- The driven wheel of a small toy; a soft tyre goes on it.
- Axle: plain 2 mm steel wire, which must turn with the wheel.
- Tyre: bore 16.8 mm, 3.8 mm wide, 1.6 mm thick, stretched on by hand. The finished rolling diameter is about 20 mm.
- Room along the axle: 5.6 mm, between two fixed plastic forks.
- Drive torque up to 23 mN m; load about 1.5 N; 250 rpm.
- The tyre must not creep off sideways when the toy swings round.
- One per toy at 200,000 toys a year.

PP is enough for 1.5 N and cheap to mould. The 5 mm width leaves 0.6 mm of the room as running clearance.

The tyre's seat is 17.2 mm across, 0.4 mm over the tyre's bore. That stretches the tyre by 2.4% and grips it without glue. On one side a flange 18.8 mm across and 1 mm thick stops it. The other side is left open for fitting, and there the neighbouring fork is too close for the tyre to come off.

The wheel is dished to keep the walls even: a 1.4 mm web at the flange, a rim about 1.3 mm thick and a hub 4.6 mm across over the full width. The bore is 1.92 mm. At its 1 mm radius, 23 mN m is 23 N round the shaft, which the press fit takes by friction. The hub is stretched 0.08 mm, or 4%; with PP crept to a modulus of about 300 MPa it still presses on the wire with some 6.4 MPa. Over 4.4 mm of bore, at a friction of 0.25, that holds about 44 N.

The model, in build123d:

```python
"""Drive wheel."""

from functools import cache
from build123d import *

WALL, RIB = 1.4, 1.2
TIGHT = 0.08
LEAD_IN = 0.3
DRIVE_WHEEL_R = 10
SHAFT_D = 2
DRIVE_WHEEL_Y = (8.5, 13.5)
TYRE_T, TYRE_STRETCH = 1.6, 0.4  # its bore is so much under the rim


def road_wheel(d, width, flange=0, fit=-TIGHT):
    """A dished wheel for a 2 mm axle, along z from its closed face."""
    with BuildPart() as wheel:
        with BuildSketch(Plane.XZ):
            rim = [(d / 2 + flange, 0), (d / 2 + flange, 1), (d / 2, 1)] if flange else [(d / 2 - LEAD_IN, 0), (d / 2 - 0.08, LEAD_IN)]
            bore = (SHAFT_D + fit) / 2
            Polygon((bore + LEAD_IN, 0), *rim, (d / 2 - 0.06 * bool(flange), width - LEAD_IN), (d / 2 - LEAD_IN, width), (d / 2 - RIB - 0.1, width), (d / 2 - RIB - 0.2, WALL),
                    (2.4, WALL), (2.3, width), (bore + LEAD_IN, width), (bore, width - LEAD_IN), (bore, LEAD_IN), align=None)
        revolve(axis=Axis.Z)
    return wheel.part


TYRE_SEAT = (2 * (DRIVE_WHEEL_R - TYRE_T) + TYRE_STRETCH, DRIVE_WHEEL_Y[1] - DRIVE_WHEEL_Y[0], 0.8)  # diameter, width, flange


@cache
def make_drive_wheel():
    return road_wheel(*TYRE_SEAT)


result = make_drive_wheel()
```
